In a lifting robot, the thrust of the lift screw has to travel from a rail on the floor plate to the frame's side web. This part bridges the two, and also holds three cables that roll as a sprung wheel moves. Take the floor plate's top and the robot's centreline as datum. The rail's outer face stands at 52 mm and is 28 mm high; the web's inner face stands at 136 mm. At most 770 N presses down at the rail. The 3 mm floor plate has a slot 14.2 × 3.2 mm centred at 94 mm. The cables come down beside the part at 65, 70 and 77.5 mm from the centreline, and must be held 65 mm up. It is dry inside, and 400 are needed a year.

As a cantilever from the web, the part sees 770 N × 84 mm = 65 N m. A plate 3 mm thick and 40 mm high has a section modulus of 800 mm³, so the stress is 81 MPa even with no help from the floor plate. S235 bears that and welds to the rest of the frame.

The cables need holding higher than the load does, so only the inner end rises, as a post 40 mm wide and 76 mm high. Two upright slots of 10 × 5 mm, centred 59 and 85 mm from the centreline, stand either side of the three cables, and a tie passes through both. They lie above the 40 mm strip and take nothing from its strength.

One 14 mm tab drops into the floor plate and sets the position for welding. All of it is a flat laser cut with no bend.

The model, in build123d:

```python
"""Bed rib."""

from build123d import *

FRAME_T = 3
WEB_X = 136
TAB_W = 14
RIB_TAB_X = 94
TIE_SLOT = (10, 5)
RIB_POST = (92, 76)
RIB_TIES = [(59, 65), (85, 65)]
BED_X = 52
BED_RIB_H = 40
CUT, ADD = Mode.SUBTRACT, Mode.ADD


def prism(points, z0, z1, plane=Plane.XY, r=0, mode=ADD):
    with BuildSketch(plane.offset(z0)) as outline:
        Polygon(*points, align=None)
        if r:
            fillet(outline.vertices(), r)
    extrude(outline.sketch, amount=z1 - z0, dir=plane.z_dir, mode=mode)


def block(x0, x1, y0, y1, z0, z1, plane=Plane.XY, r=0, mode=ADD):
    (x0, x1), (y0, y1) = sorted((x0, x1)), sorted((y0, y1))
    prism([(x0, y0), (x1, y0), (x1, y1), (x0, y1)], z0, z1, plane, r, mode)


def slots(points, length, width, z0, z1, plane=Plane.XY, angle=0, mode=CUT):
    with BuildSketch(plane.offset(z0)) as outline:
        with Locations(*points):
            SlotOverall(length, width, rotation=angle)
    extrude(outline.sketch, amount=z1 - z0, dir=plane.z_dir, mode=mode)


def tabs(middles, v0, v1, z0, z1, plane):
    for u in middles:
        block(u - TAB_W / 2, u + TAB_W / 2, v0, v1, z0, z1, plane)


x, h = RIB_POST
with BuildPart() as rib:
    prism([(BED_X, 0), (WEB_X, 0), (WEB_X, BED_RIB_H), (x, BED_RIB_H), (x, h), (BED_X, h)], -FRAME_T / 2, FRAME_T / 2, Plane.XZ)
    tabs([RIB_TAB_X], -FRAME_T, 0, -FRAME_T / 2, FRAME_T / 2, Plane.XZ)
    slots(RIB_TIES, *TIE_SLOT, -FRAME_T, FRAME_T, Plane.XZ, 90)

result = rib.part
```
